Two parallel steel rods, 5 mm thick and 19.5 mm apart, guide the sliding mop of a floor robot. Their ends lie in half-round cradles that are open at the top. At each end this part must hold both rods down and keep them from creeping out lengthwise. Midway between the rods stands a plastic screw boss, level with their tops, for one 2.9 mm screw. From the screw's axis the rods run on 3.8 mm to their ends, and the cradle lies 4.5 to 7.5 mm the other way. If the mop's lift jams, the rods push up with 30 N at one end, which one rod may carry alone; lengthwise there is only the friction of the sliding bushes. 400,000 are needed a year.

One screw has to hold two rods, so the clamp is a small bridge: a plate 25.5 × 13.2 mm and 2.6 mm thick that lies on the boss and on both rods.

If the lift jams, one rod may push up with all 30 N, 9.75 mm from the screw. Across the 3.3 mm hole, the weakest section, that gives 30 × 9.75 / ((13.2 − 3.3) × 2.6² / 6) = 26 MPa, about half of what PC-ABS bears, and only while the jam lasts. Steel isn't needed.

Along the outer edge a skirt reaches 4 mm down, past the rods' middle. Its inner face stands 3.9 mm from the screw, 0.1 mm beyond the rods' ends. The rods therefore need no grooves or cross holes and can be plain sawn bar. The shape is the same from left and right, and turned half round it fits the other end, so one mould makes both.

The part in FreeCAD (millimetres):

```python
"""Rod clamp. About its screw, from the top of the rods; the skirt is at +y."""

import math

import FreeCAD as App
import Part
from FreeCAD import Vector

DRAFT = 1
CLEAR = 3.3
ROD_X = (-67.5, -87)


def rect(x0, x1, y0, y1, z):
    return Part.makePolygon([
        Vector(x0, y0, z),
        Vector(x1, y0, z),
        Vector(x1, y1, z),
        Vector(x0, y1, z),
        Vector(x0, y0, z),
    ])


def pad(x0, x1, y0, y1, start, end, draft=DRAFT):
    """Extrudes from one level to another, narrowing by the draft."""
    d = abs(end - start) * math.tan(math.radians(draft))
    return Part.makeLoft(
        [rect(x0, x1, y0, y1, start), rect(x0 + d, x1 - d, y0 + d, y1 - d, end)],
        True,
        True,
    )


ROD_END, CLAMP_T, CLAMP_W = 11.3, 2.6, ROD_X[0] - ROD_X[1] + 6

plate = Part.makeBox(CLAMP_W, 5.9 + 7.3, CLAMP_T, Vector(-CLAMP_W / 2, -7.3, 0))
plate = plate.makeFillet(1, [e for e in plate.Edges if e.BoundBox.ZLength > CLAMP_T / 2])
skirt = pad(-CLAMP_W / 2, CLAMP_W / 2, ROD_END - 7.4, 5.9, 0, -4)
clamp = plate.fuse(skirt).removeSplitter()
clamp = clamp.cut(Part.makeCylinder(CLEAR / 2, CLAMP_T))

result = clamp
Part.show(result)
```
